- The arm between a wing's hinged root and its spar. The spar must be free to twist about its own length.
- Coordinates are (out from the hinge axis, aft), in the wing's plane.
- Root socket: 1.5 mm thick by 2.2 wide, centred on aft 0, mouth at 6.4 out, 4.7 deep. Windows in its narrow sides, from 1.7 to 2.75 out, can catch a snap.
- Spar: sits in a 1.2 mm sheath, 10 mm long, which starts at (26.5, -9.7) and runs out, 2.2 degrees toward aft. A collar 1.9 mm across and 1.5 long sits on each end of the sheath.
- The wing film is taped along the arm's rear edge, 0.3 mm off the mid-plane, on one face for the left wing and the other for the right.
- Peak bending at the root: 32 mN m, 17.5 times a second.
- 40,000 a year, one piece for both sides.

Since the film goes on opposite faces left and right, the arm is symmetric about its mid-plane. One mould then makes both.

The arm curves forward from the socket to the spar. It is 1.7 mm wide and 1.5 thick with rounded edges. At the root the stress is about 32/0.61 = 52 MPa, which is why I choose nylon with 30% glass; it still needs a fatigue test. The notch for the inner collar, about 28 mm out, is a worse spot: it leaves the arm 1.17 mm wide, with a section modulus of 0.44 mm³. If the wing's load is centred about 110 mm out, which is my estimate, the moment there is 32 x (110 - 28)/(110 - 6.4) = 25 mN m and the stress 25/0.44 = 57 MPa. The fatigue test must watch this notch as well as the root.

Moulding forms the sleeve in place: 2.9 mm outside, 1.3 bore and 6.8 long. It sits between the two collars with 0.1 mm of play at each end, and notches in the arm give the collars room to turn.

A 0.6 mm thick ledge stands 0.9 mm out behind the arm. Its faces are 0.3 mm off the mid-plane, level with the film.

The plug is split by a 0.4 mm slot into two prongs. Their barbs, 0.15 mm high and ramped both ways, snap into the windows and can be pulled out again.

CAD program (build123d, mm):

```python
"""Shoulder."""

from math import atan2, cos, degrees, radians, sin
from build123d import *

END_PLAY = 0.1
LEAD_IN = 0.15
SOCKET_END, PLUG_W, PLUG_T, PLUG_L = 6.4, 2.2, 1.5, 4.5
PLUG_SLOT, PLUG_BARB_X, PLUG_BARB_H = (4.2, 0.4), 2.4, 0.15
SHOULDER_LINE = [(SOCKET_END, 0), (8.2, 0), (22, -8.4), (35, -7.9)]
SHOULDER_BENDS, SHOULDER_W, SHOULDER_LEDGE = (4, 14), 1.7, 0.9
SPAR_D = 0.6
SPAR_ROOT = (26.5, -9.7)
SPAR_SWEEP = 2.2
SHEATH_D, SHEATH_L, SLEEVE_D, SLEEVE_L, COLLAR_D, COLLAR_L = 1.2, 10, 2.9, 6.8, 1.9, 1.5  # the sleeve has the least wall that fills
SLEEVE_BORE = SHEATH_D + 0.1
SIDES = (-1, 1)


def polar(radius, angle):
    return (radius * cos(radians(angle)), radius * sin(radians(angle)))


def both_sides(half):
    """An outline that is symmetric about X, from its upper half."""
    return [(x, -y) for x, y in half] + [(x, y) for x, y in reversed(half) if y]


def shoulder_band(ahead, behind):
    """The strip that reaches so far ahead of and behind the shoulder's centre line."""
    with BuildSketch(mode=Mode.PRIVATE) as band:
        with BuildLine():
            front = FilletPolyline(*shoulder_side(-ahead), radius=(SHOULDER_BENDS[0] - ahead, SHOULDER_BENDS[1] + ahead))
            rear = FilletPolyline(*shoulder_side(behind), radius=(SHOULDER_BENDS[0] + behind, SHOULDER_BENDS[1] - behind))
            Line(front @ 0, rear @ 0)
            Line(front @ 1, rear @ 1)
        make_face()
    return band.sketch


def shoulder_side(aft):
    """Corners of a line parallel to the shoulder's centre line."""
    ways = [degrees(atan2(b[1] - a[1], b[0] - a[0])) for a, b in zip(SHOULDER_LINE, SHOULDER_LINE[1:])]
    return [Vector(p) + Vector(polar(aft / cos(radians(b - a) / 2), (a + b) / 2 + 90)) for p, a, b in zip(SHOULDER_LINE, ways[:1] + ways, ways + ways[-1:])]


SPAR_PLANE = Plane(SPAR_ROOT, x_dir=polar(1, SPAR_SWEEP + 90), z_dir=polar(1, SPAR_SWEEP))  # X aft, Y up, Z along the spar

nose, half = SOCKET_END - PLUG_L, PLUG_W / 2
with BuildPart() as shoulder:
    extrude(shoulder_band(SHOULDER_W / 2, SHOULDER_W / 2), amount=PLUG_T / 2, both=True)
    rims = shoulder.edges().group_by(Axis.Z)
    fillet((rims[0] + rims[-1]).filter_by(lambda e: abs(e.length - SHOULDER_W) > 0.01), 0.3)
    extrude(shoulder_band(0, SHOULDER_W / 2 + SHOULDER_LEDGE), amount=SPAR_D / 2, both=True)  # the film is taped to this ledge
    with BuildSketch():  # plug: two prongs whose barbs have a ramp each way
        Polygon(*both_sides([(nose, half - END_PLAY), (PLUG_BARB_X, half + PLUG_BARB_H), (PLUG_BARB_X + 0.25, half), (SOCKET_END, half)]), align=None)
        with Locations((nose, 0)):
            SlotOverall(2 * PLUG_SLOT[0], PLUG_SLOT[1], mode=Mode.SUBTRACT)
    extrude(amount=PLUG_T / 2, both=True)
    chamfer(shoulder.edges().group_by(Axis.X)[0].filter_by(Axis.Y), LEAD_IN)
    with Locations(SPAR_PLANE.offset(SHEATH_L / 2)):  # the sleeve, in which the spar's sheath turns
        Cylinder(SLEEVE_D / 2, SLEEVE_L)
        Cylinder(SLEEVE_BORE / 2, SLEEVE_L, mode=Mode.SUBTRACT)
    for side in SIDES:  # room for the collars
        with BuildSketch(SPAR_PLANE.offset((SHEATH_L + side * SLEEVE_L) / 2)):
            Rectangle(COLLAR_D + 4 * END_PLAY, 2 * PLUG_T)
        extrude(amount=side * 2 * (COLLAR_L + END_PLAY), mode=Mode.SUBTRACT)

result = shoulder.part
```
